- Fixed outer body of a bottle-top hand pump, gripped by the user. Heights from its foot; angles anticlockwise from the front.
- Base: 47 mm spigot, 12 mm high, with two slots 6 mm high and 44.1 mm across their floors. Entry is 30° before their ends at 132° and 312°. An M4 set screw locks it at 180°, 6 mm up.
- Inside, a nut 40 mm across reaches 20 mm.
- Piston carrier: 41.2 mm body; lugs at 0° and 180°, 5.9 mm wide, 47.4 mm across. Its foot travels from 61 to 140 mm. It must not turn, nor drop when its pusher is off.
- Dose ring: six 28° hooks, 56.3 mm inside, pull up at 168.2 mm. Its 10° rib must turn 300°. Two spring noses of 1 mm radius reach 26.4 mm from the axis, at 168-176 mm, and need a click every 5°.
- Scale: 50.9 mm across, read at 160 mm.
- 50 N pull; 15-40 °C; 10,000 a year.

This is a PP moulding from split halves, with a long core from the top, short fingers from below and a slide for the window. The screw hole is tapped afterwards.

- **Bore:** it widens upwards by 0.5° a side, so the core draws.
- **Guides:** paired ribs form two 6.2 mm grooves. Their sides have no draft, so the lugs keep about 0.3 mm of play over the whole stroke. The ribs start at 21 mm, clear of the nut. Ledges at 60 mm catch the carrier 1 mm below its lowest place.
- **Finger flats:** 52.2 mm across. The bore is flat behind them too, which leaves at least 2 mm below the scale's chamber; a round one would leave 1.1 mm at the top.
- **Catch:** 58 mm across, so the hooks bear on 71 mm². A 50 N pull gives 50 / 71 = 0.7 N/mm².
- **Clicks and stop:** 72 notches, about 0.5 mm deep. A 50° lug ends the travel: 360 - 50 - 10 = 300°.
- **Window:** 14 x 7.6 mm.

The model, in CadQuery:

```python
"""Housing. Its back is plain but for the lock screw's hole"""

from math import cos, radians, tan
import cadquery as cq

DRAFT = 0.5
TAPER = tan(radians(DRAFT))
DOSE_MAX = 30
DOSE_STEP = 0.5
CLICK = 5  # degrees of the ring for one step
CLICKS = round(DOSE_MAX / DOSE_STEP)
SWING = CLICKS * CLICK
BAYONET_AT = 112
BAYONET_ARC = 20
BAYONET_H = 6
BAYONET_R = 22.2
LOCK_D = 4
LOCK_L = 6
LOCK_Z = 6
HOUSING_R, HOUSING_H, HOUSING_SEEN = 28, 176.3, 165
PANEL_ARC, PANEL_RISE = 62, 0.3
FLAT_Y, FLAT_FROM, FLAT_TO, FLAT_RAMP = 26.1, 19, 151, 3
RIBS, RIB_FIRST, RIB_PITCH, RIB_AT, RIB_RISE, RIB_BEND = 12, 21, 11.3, 49, 0.6, 22
WINDOW_Z, BEZEL_W, BEZEL_H, WINDOW_W, WINDOW_H = 159.7, 21, 10, 14, 7.6
ARROW_Z, ARROW = 144.5, 8
HOUSING_BORE_R, CHAMBER_R, CHAMBER_Z = 25, 25.6, 152
GUIDE_W, GUIDE_R, GUIDE_FLOOR, GUIDE_FOOT, LEDGE_R, LEDGE_Z = 6.2, 22.2, 23.85, 21, 18.6, 60
ROOT_ARC, RELIEF_ARC, FLAT_WALL = 32, 40, 2
TRACK_R, RIM_R, CATCH_R, CATCH_Z, CATCH_H, LUG_AT = 26.3, 27.2, 29, 3.2, 3, 155
SCALE_TO = 3


def revolved(points, start=0, arc=360):
    """An outline of (r, z) turned about Z through arc degrees from start."""
    body = cq.Workplane("XZ").polyline(points).close().revolve(arc, (0, 0, 0), (0, 1, 0))
    return body.rotate((0, 0, 0), (0, 0, 1), start)


def sector(r0, r1, z0, z1, start=0, arc=360):
    return revolved([(r0, z0), (r1, z0), (r1, z1), (r0, z1)], start, arc)


def vee(r, z0, z1, width, depth, lean=0):
    """A V-groove on +X with its root at r, opening outward (inward if depth is negative); lean moves its top outward."""
    outline = cq.Wire.makePolygon(
        [
            cq.Vector(r, 0, z0),
            cq.Vector(r + 1.1 * depth, -0.55 * width, z0),
            cq.Vector(r + 1.1 * depth, 0.55 * width, z0),
        ],
        close=True,
    )
    height = z1 - z0
    groove = cq.Solid.extrudeLinear(outline, [], cq.Vector(height * tan(radians(lean)), 0, height))
    return cq.Workplane(obj=groove)


def around(body, count, start=0):
    """Copies of a body, evenly spaced about Z."""
    shape = body.val()
    return cq.Workplane("XY").newObject(
        [shape.rotate(cq.Vector(0, 0, 0), cq.Vector(0, 0, 1), start + k * 360 / count) for k in range(count)]
    )


tapped = True

catch, foot_r = HOUSING_SEEN + CATCH_Z, HOUSING_BORE_R - CHAMBER_Z * TAPER
rim_r = CHAMBER_R + (HOUSING_H - CHAMBER_Z) * TAPER
housing = revolved([
    (0, 0), (HOUSING_R - 0.5, 0), (HOUSING_R, 0.5), (HOUSING_R, catch), (CATCH_R, catch), (CATCH_R, catch + 0.8),
    (HOUSING_R - 0.1, catch + CATCH_H), (RIM_R, catch + CATCH_H), (RIM_R, HOUSING_H), (0, HOUSING_H),
])
housing = housing.union(
    sector(HOUSING_R - 1, HOUSING_R + PANEL_RISE, 0.5, HOUSING_SEEN - 0.1, -PANEL_ARC / 2, PANEL_ARC)
)  # front panel

# Grip ribs: arcs of a smaller radius, which run out at both ends
rib = (
    cq.Workplane("XZ")
    .moveTo(RIB_BEND - 0.9, 0)
    .circle(0.9)
    .revolve(60, (0, 0, 0), (0, 1, 0))
    .rotate((0, 0, 0), (0, 0, 1), -30)
    .translate((HOUSING_R + RIB_RISE - RIB_BEND, 0, RIB_FIRST))
)
ribs = [
    rib.translate((0, 0, k * RIB_PITCH)).rotate((0, 0, 0), (0, 0, 1), at).val()
    for at in (RIB_AT, -RIB_AT)
    for k in range(RIBS)
]
housing = housing.union(cq.Workplane("XY").newObject(ribs))

finger_flats = (
    cq.Workplane("YZ")
    .polyline([
        (FLAT_Y, FLAT_FROM), (HOUSING_R + 0.1, FLAT_FROM - FLAT_RAMP),
        (HOUSING_R + 0.1, FLAT_TO + FLAT_RAMP), (FLAT_Y, FLAT_TO),
    ])
    .close()
    .extrude(HOUSING_R, both=True)
    .mirror("XZ", union=True)
)
housing = housing.cut(finger_flats)
housing = housing.cut(revolved([(0, CHAMBER_Z), (CHAMBER_R, CHAMBER_Z), (rim_r, HOUSING_H), (0, HOUSING_H)]))

# the bore is flat behind the finger flats
bore_flats = (
    cq.Workplane("YZ")
    .polyline([
        (FLAT_Y - FLAT_WALL - (CHAMBER_Z - GUIDE_FOOT) * TAPER, GUIDE_FOOT), (FLAT_Y, GUIDE_FOOT),
        (FLAT_Y, CHAMBER_Z), (FLAT_Y - FLAT_WALL, CHAMBER_Z),
    ])
    .close()
    .extrude(HOUSING_R, both=True)
    .mirror("XZ", union=True)
)
bore = revolved([(0, 0), (foot_r, 0), (HOUSING_BORE_R, CHAMBER_Z), (0, CHAMBER_Z)]).cut(bore_flats)
housing = housing.cut(bore)

# Window in its bezel, and the index under it
flare = 2 * 6 * tan(radians(1))
window = (
    cq.Workplane("YZ", origin=(CHAMBER_R - 2, 0, WINDOW_Z))
    .rect(WINDOW_W, WINDOW_H)
    .workplane(offset=6)
    .rect(WINDOW_W + flare, WINDOW_H + flare)
    .loft(ruled=True)
)
housing = housing.cut(window)
bezel = (
    cq.Workplane("YZ", origin=(CHAMBER_R - 2, 0, WINDOW_Z))
    .rect(BEZEL_W, BEZEL_H)
    .extrude(6)
    .intersect(sector(HOUSING_R - 0.8, HOUSING_R + 1, CHAMBER_Z, HOUSING_H, -45, 90))
)
housing = housing.cut(bezel)
arrow = (
    cq.Workplane("YZ", origin=(HOUSING_R - 0.2, 0, 0))
    .polyline([(-ARROW / 2, ARROW_Z), (ARROW / 2, ARROW_Z), (0, ARROW_Z + ARROW)])
    .close()
    .extrude(1)
)
housing = housing.cut(arrow)

# Guide ribs: the sleeve's lugs run between them, and their ledges carry it while the pusher is off
guide_sides = (
    cq.Workplane("YZ")
    .polyline([
        (GUIDE_W / 2, 0), (GUIDE_W / 2 + 1.5 + CHAMBER_Z * TAPER, 0),
        (GUIDE_W / 2 + 1.5, CHAMBER_Z), (GUIDE_W / 2, CHAMBER_Z),
    ])
    .close()
    .extrude(HOUSING_R)
    .mirror("XZ", union=True)
)
guide = (
    cq.Workplane("XZ")
    .polyline([
        (LEDGE_R - (LEDGE_Z - GUIDE_FOOT) * TAPER, GUIDE_FOOT), (HOUSING_BORE_R, GUIDE_FOOT),
        (HOUSING_BORE_R, CHAMBER_Z), (GUIDE_R, CHAMBER_Z),
        (GUIDE_R - (CHAMBER_Z - LEDGE_Z) * TAPER, LEDGE_Z), (LEDGE_R, LEDGE_Z),
    ])
    .close()
    .extrude(GUIDE_W, both=True)
    .intersect(guide_sides)
)
root_foot, root_top = (r * cos(radians(ROOT_ARC / 2)) for r in (foot_r + GUIDE_FOOT * TAPER, HOUSING_BORE_R))
root = (  # a flat at the ribs' root
    cq.Workplane("XZ", origin=(0, -GUIDE_W / 2, 0))
    .polyline([
        (root_foot, GUIDE_FOOT), (HOUSING_BORE_R, GUIDE_FOOT), (HOUSING_BORE_R, CHAMBER_Z), (root_top, CHAMBER_Z),
    ])
    .close()
    .extrude(5)
    .mirror("XZ", union=True)
)
bead = cq.Workplane("XY", origin=(GUIDE_FLOOR, 0, GUIDE_FOOT)).box(
    2, 1, CHAMBER_Z - GUIDE_FOOT, centered=(False, True, False)
)  # a straight bead for the lug's end
guide = guide.union(root).union(bead)
housing = housing.union(around(guide, 2))
relief = revolved(
    [(0, 0), (foot_r + 0.55, 0), (foot_r + 0.35, GUIDE_FOOT), (0, GUIDE_FOOT)], -RELIEF_ARC / 2, RELIEF_ARC
)
housing = housing.cut(around(relief, 4))

# Detent track, end stop of the ring and bayonet lugs
detent = vee(TRACK_R - 0.1, HOUSING_SEEN + SCALE_TO, HOUSING_H + 1, 1.9, -0.5, lean=1)
housing = housing.cut(around(detent, 360 // CLICK))
housing = housing.union(sector(RIM_R - 0.5, CATCH_R, catch, HOUSING_H, LUG_AT, 350 - SWING))
lead_in = (
    cq.Workplane("XY")
    .box(6, 1, 1)
    .rotate((0, 0, 0), (1, 0, 0), 45)
    .translate((BAYONET_R, 0, BAYONET_H))
    .rotate((0, 0, 0), (0, 0, 1), BAYONET_ARC)
)
lug = sector(BAYONET_R, foot_r + 1, 0, BAYONET_H, 0, BAYONET_ARC).cut(lead_in)
housing = housing.union(around(lug, 2, BAYONET_AT))
if tapped:
    housing = housing.cut(cq.Workplane("YZ", origin=(-HOUSING_R, 0, LOCK_Z)).circle(LOCK_D / 2).extrude(LOCK_L))

result = housing
```
